- Closes the back of a small stepper motor and holds its rear bearing on the axis.
- Sits against the closed end of a steel can, 10 mm across with a 0.6 mm corner radius. The can's floor is open inside 7.3 mm, but for five claws that cross the opening and bend into the can, leaving a 5.4 mm bore round the axis. The plate is welded there.
- Takes a bronze bush from outside: spigot 5.4 mm, collar 6 mm. The spigot reaches through the plate to the can's claws, which centre it and the plate with it. The bush is started in the plate, then pressed to a gauged depth after welding, and must stay where it is left.
- Thrust through the bush: 2 N, outward.
- Must not stand out beyond the can's side.
- Indoor air, 0 to 40 °C.
- Yearly need: 200,000.

The bush is set by depth, not against a shoulder, so its grip in this plate is what keeps the bearing in place. The bore is 5.37 mm, 0.03 mm tight on the spigot, and is shaved after piercing so that its wall is smooth along the 0.6 mm thickness.

The plate is a plain ring of DC01 steel, which welds to the can, with nickel plating. Its 9.8 mm outside stays 0.1 mm inside the can all round, so a slight error in placing it does not widen the motor. It covers the whole welding land between 7.3 and 8.8 mm.

A compound die cuts bore and rim in one stroke, which starts them concentric; the shaving must keep them so.

The part in CadQuery (millimetres):

```python
"""Rear plate."""

import cadquery as cq

STATOR_BORE = 5.4
PLATE_T = 0.6
REAR_PLATE_D = 9.8
SPIGOT_D = STATOR_BORE
SEAT_D = SPIGOT_D - 0.03  # shaved; the press fit holds about 80 N

result = (
    cq.Workplane("XY")
    .circle(REAR_PLATE_D / 2)
    .circle(SEAT_D / 2)
    .extrude(PLATE_T)
)
```
